Two roof hatches weaken the hull of a survey drone, built 60 times a year, and a frame bonded under their surround must carry their seals and fasteners and replace the lost roof in bending, about 480 N of compression at 3 g. With y aft along the roof and x from the centreline, the hatches open 220 mm wide from y = 22 to 222 and from y = 268 to 988; battery packs in pairs 177 mm wide lift out through the second. Eighteen spring receptacles with 6 mm barrels sit at x = ±102 for y = 52, 192, 308, 468, 628, 788 and 948, and at x = 0 for y = 30, 214, 276 and 980, and soft seals press on the frame with about 23 N a fastener. The hull's frames leave room 234 mm wide.

The frame must be thin, stiff and able to hold clinched receptacles, so it is 1.2 mm aluminium 5052-H32, laser-cut in one piece.

It is 232 × 1000 mm. Its two windows are 16 mm smaller all round than the hatches, which makes the ledge for the seals. The rear window is 188 mm wide and lets the packs through with 5.5 mm on each side.

The two side strips carry the hull's compression. Each is 22 mm wide, and 16 mm at a receptacle: 480 / (2 × 16.1 × 1.2) = 12 MPa, far below the sheet's yield. The surround bonded above keeps the strips from buckling.

The 18 holes are reamed to 5.92 mm, so that the 6 mm barrels grip. The 78 mm bridge between the windows ties the sides together and carries fasteners of both hatches.

The part in CadQuery (millimetres):

```python
"""Hatch frame. The gaskets' ledge; with the coaming it is also the fuselage's upper chord."""

import cadquery as cq

HATCHES = {"Avionics": ((22, 222), (52, 192)), "Battery": ((268, 988), (308, 468, 628, 788, 948))}  # y along the roof: from and to, and the studs along the sides
HATCH_HALF, HATCH_LEDGE, HATCH_R, HATCH_STUD_X = 110, 16, 24, 102
HATCH_FRAME_HALF, HATCH_FRAME_Y, HATCH_FRAME_T = 116, (4, 1004), 1.2
RECEPTACLE_HOLE = 5.92


def roof_opening(span, inset=0.0):
    return (
        cq.Workplane("XY", origin=(0, sum(span) / 2, 0))
        .rect(2 * (HATCH_HALF - inset), span[1] - span[0] - 2 * inset)
        .extrude(HATCH_FRAME_T)
        .edges("|Z")
        .fillet(HATCH_R - inset)
    )


def hatch_studs(name):
    (start, end), sides = HATCHES[name]
    inset = HATCH_HALF - HATCH_STUD_X
    return [(x, y) for y in sides for x in (-HATCH_STUD_X, HATCH_STUD_X)] + [(0, start + inset), (0, end - inset)]


frame = (
    cq.Workplane("XY", origin=(0, sum(HATCH_FRAME_Y) / 2, 0))
    .rect(2 * HATCH_FRAME_HALF, HATCH_FRAME_Y[1] - HATCH_FRAME_Y[0])
    .extrude(HATCH_FRAME_T)
    .edges("|Z")
    .fillet(10)
)
for name, (span, _) in HATCHES.items():
    studs = cq.Workplane("XY").pushPoints(hatch_studs(name)).circle(RECEPTACLE_HOLE / 2).extrude(HATCH_FRAME_T)
    frame = frame.cut(roof_opening(span, HATCH_LEDGE)).cut(studs)

result = frame
```
